At 62 rpm, both ways, this gear drives a machine's spindle through a right-angle mesh with an equal wheel: 16 straight teeth, module 2.5, 20 degrees. From the face it is clamped against, the wheel's axis crosses at 65.5 mm. A 12 mm shaft reaches to 22.5 mm, with an M4 thread in its end and a 4 x 4 x 16 key centred at 12 mm that stands 1.5 mm proud. A needle bearing for a 20 mm journal, with no inner ring, surrounds the part from 9.5 to 25.5 mm, and a fixed lip of 22 mm bore follows to 27 mm. A dust ring with a 25 mm hole is pressed on at 29.5 to 32.5 mm. The gear must pass a 52 mm bore. It carries 8 Nm, 12 at peak. 5,000 a year, in wood dust.

The needles run straight on this part, so it needs a hard, ground journal as well as hard teeth. Case-hardened 16MnCr5 gives both over a tough core. The blank is turned, the keyway broached and the teeth milled.

The shank is drawn at 19.994 mm, bored 12 mm. The needles want a 20 h6 journal, 19.987 to 20.000 mm, so it is ground to that after hardening. At 19.97 mm, an ordinary slip fit, it would be 0.017 mm under the lower limit and run too loose. At peak the key presses with 12 / 0.006 = 2000 N on 12 x 1.5 mm, 111 MPa. The bore ends at 23 mm, 0.5 mm past the shaft, so the end washer clamps the pinion and not the shaft. Washer and screw head sit in a 16.5 mm recess that opens at the front. It thins the shank to 1.7 mm of wall under the last 2.5 mm of the needle bearing.

The dust ring is pressed on a 25.07 mm seat up to the 34 mm hub. The teeth are 11 mm wide and turned down to 42 mm outside, which passes the bore. At peak, 745 N on 11 mm at a mean module of 2.0 gives about 100 MPa at the root.

The part in CadQuery (millimetres):

```python
"""Bevel pinion."""

import math
import cadquery as cq

EDGE, LEAD = 0.3, 0.5  # broken edge, lead-in chamfer
JOURNAL_H6 = 0.006  # under the nominal size, for the middle of h6 at 20 mm
RING_PRESS = 0.07  # where a face is turned: twice IT8
B6001 = (12, 28, 8, 17.1)
NEEDLE = (20, 26, 16)  # needle sleeve HK 2016
HOUSING_L, COVER_T = 97.5, 6
GASKET_GAP = 0.8
INPUT_RIM = 2.5
RING_L = 53
OUTPUT_L = 10
COLLAR_L = 23
SPIGOT_L = 6.5
RING_T = 3
RING_GAP = 2.5
BEVEL_M, BEVEL_TEETH, BEVEL_FACE, BEVEL_D, BEVEL_HUB_D = 2.5, 16, 11, 42, 34  # straight mitre gear
BEVEL_APEX = 33  # from the back of the hub
PRESSURE_ANGLE = 20
BEVEL_BACKLASH = 0.15
OUTPUT_PILOT_H = 3
OUTPUT_LIP = 1.5
SHAFT_L = 25
OUTPUT_KEY = (4, 16, 2.5)
HUB_KEYWAY = 7.8
SHAFT_CLIP = (11.5, 1.6, 1)
RING_SEAT = 25
RING_SEAT_L = 4
PINION_RECESS = 16.5
X_HOUSING = COVER_T + GASKET_GAP
X_FLANGE = X_HOUSING + HOUSING_L + GASKET_GAP
X_FACE = X_FLANGE + COVER_T
X_RING = X_FACE + INPUT_RIM
X_OUTPUT = X_RING + RING_L
X_COLLAR = X_OUTPUT + OUTPUT_L
X_SHAFT_CLIP = X_COLLAR + OUTPUT_PILOT_H - OUTPUT_LIP
X_PINION = X_SHAFT_CLIP + SHAFT_CLIP[2]
X_SHAFT_END = X_COLLAR + SHAFT_L
X_END_WASHER = X_SHAFT_END + LEAD
X_DUST_RING = X_COLLAR + COLLAR_L + SPIGOT_L + RING_GAP
X_APEX = X_DUST_RING + RING_T + BEVEL_APEX


def polar(radius, angle):
    return radius * math.cos(math.radians(angle)), radius * math.sin(math.radians(angle))


def chamfered(corners):
    """The corners of a turned section, with each chamfer as its two ends."""
    points = []
    for k, corner in enumerate(corners):
        if len(corner) == 2:
            points.append(corner)
            continue
        for near in (corners[k - 1], corners[(k + 1) % len(corners)]):
            share = corner[2] / math.dist(corner[:2], near[:2])
            points.append(tuple(a + (b - a) * share for a, b in zip(corner[:2], near[:2])))
    return points


def turned(corners):
    return cq.Workplane("XZ").polyline(chamfered(corners)).close().revolve(360, (0, 0, 0), (0, 1, 0))


def flank(teeth, module, shift, backlash, radius):
    """Half the angle that an involute tooth takes up at this radius."""
    pressure = math.radians(PRESSURE_ANGLE)
    at_radius = math.acos(min(1, module * teeth / 2 * math.cos(pressure) / radius))
    thickness = module * (math.pi / 2 + 2 * shift * math.tan(pressure)) - backlash
    return math.degrees(thickness / (module * teeth) + math.tan(pressure) - pressure - math.tan(at_radius) + at_radius)


CONE_L = BEVEL_M * BEVEL_TEETH / 2 * math.sqrt(2)  # from the apex to the heel
APEX_Z, HUB_Z = X_APEX - X_PINION, X_DUST_RING + RING_T - X_PINION
BEVEL_ROOT = 1.25


def on_cone(distance, height):
    """Radius and z of a point that lies this far from the apex along the pitch cone, and this many modules above it."""
    rise = height * BEVEL_M * distance / CONE_L
    return (distance + rise) / math.sqrt(2), APEX_Z - (distance - rise) / math.sqrt(2)


HEEL_TIP, TOE_TIP, TOE_FOOT = on_cone(CONE_L, 1), on_cone(CONE_L - BEVEL_FACE, 1), on_cone(CONE_L - BEVEL_FACE, -1.6)
SHANK_R = (NEEDLE[0] - JOURNAL_H6) / 2  # the needles run on it: ground to 20 h6
PINION_SECTION = [(B6001[0] / 2, 0, EDGE), (SHANK_R, 0, 0.8), (SHANK_R, HUB_Z - RING_SEAT_L), ((RING_SEAT + RING_PRESS) / 2, HUB_Z - RING_SEAT_L, LEAD), ((RING_SEAT + RING_PRESS) / 2, HUB_Z),
                  (BEVEL_HUB_D / 2, HUB_Z, EDGE), (BEVEL_HUB_D / 2, HEEL_TIP[1] - HEEL_TIP[0] + BEVEL_HUB_D / 2), (BEVEL_D / 2, HEEL_TIP[1] - HEEL_TIP[0] + BEVEL_D / 2),
                  (BEVEL_D / 2, APEX_Z - (APEX_Z - HEEL_TIP[1]) * BEVEL_D / 2 / HEEL_TIP[0]), TOE_TIP, TOE_FOOT, (PINION_RECESS / 2, TOE_FOOT[1], EDGE),
                  (PINION_RECESS / 2, X_END_WASHER - X_PINION), (B6001[0] / 2, X_END_WASHER - X_PINION)]


def bevel_flank():
    """Half width and height, in modules, of the tooth space on the back cone, from the root's round up past the tip."""
    teeth = BEVEL_TEETH * math.sqrt(2)
    points = []
    for height in (-0.95, -0.6, -0.2, 0.2, 0.7, 1.25):
        radius = teeth / 2 + height
        along, across = polar(radius, 180 / teeth - flank(teeth, 1, 0, BEVEL_BACKLASH / BEVEL_M, radius))
        points.append((across, along - teeth / 2))
    return points


def bevel_gap():
    """The space between two teeth, on +X; all its lines run to the apex."""
    wires = []
    for distance in (CONE_L + 1, CONE_L - BEVEL_FACE - 1):
        module, (r, z) = BEVEL_M * distance / CONE_L, on_cone(distance, 0)
        side = [(across * module, height * module) for across, height in bevel_flank()]
        other = [(-across, height) for across, height in reversed(side)]
        outline = (
            cq.Workplane(cq.Plane(origin=(r, 0, z), xDir=(0, 1, 0), normal=(1, 0, -1)))
            .moveTo(*side[0])
            .spline(side[1:], includeCurrent=True)
            .lineTo(*other[0])
            .spline(other[1:], includeCurrent=True)
            .threePointArc((0, -BEVEL_ROOT * module), side[0])
            .close()
        )
        wires.append(outline.val())
    return cq.Workplane(obj=cq.Solid.makeLoft(wires, True))


GAP_START = 180 / BEVEL_TEETH

pinion = turned(PINION_SECTION)
gap = bevel_gap()
for k in range(BEVEL_TEETH):
    pinion = pinion.cut(gap.rotate((0, 0, 0), (0, 0, 1), GAP_START + k * 360 / BEVEL_TEETH))
pinion = pinion.cut(
    cq.Workplane("XY").box(HUB_KEYWAY, OUTPUT_KEY[0], X_END_WASHER - X_PINION, centered=(False, True, False))
)

result = pinion
```
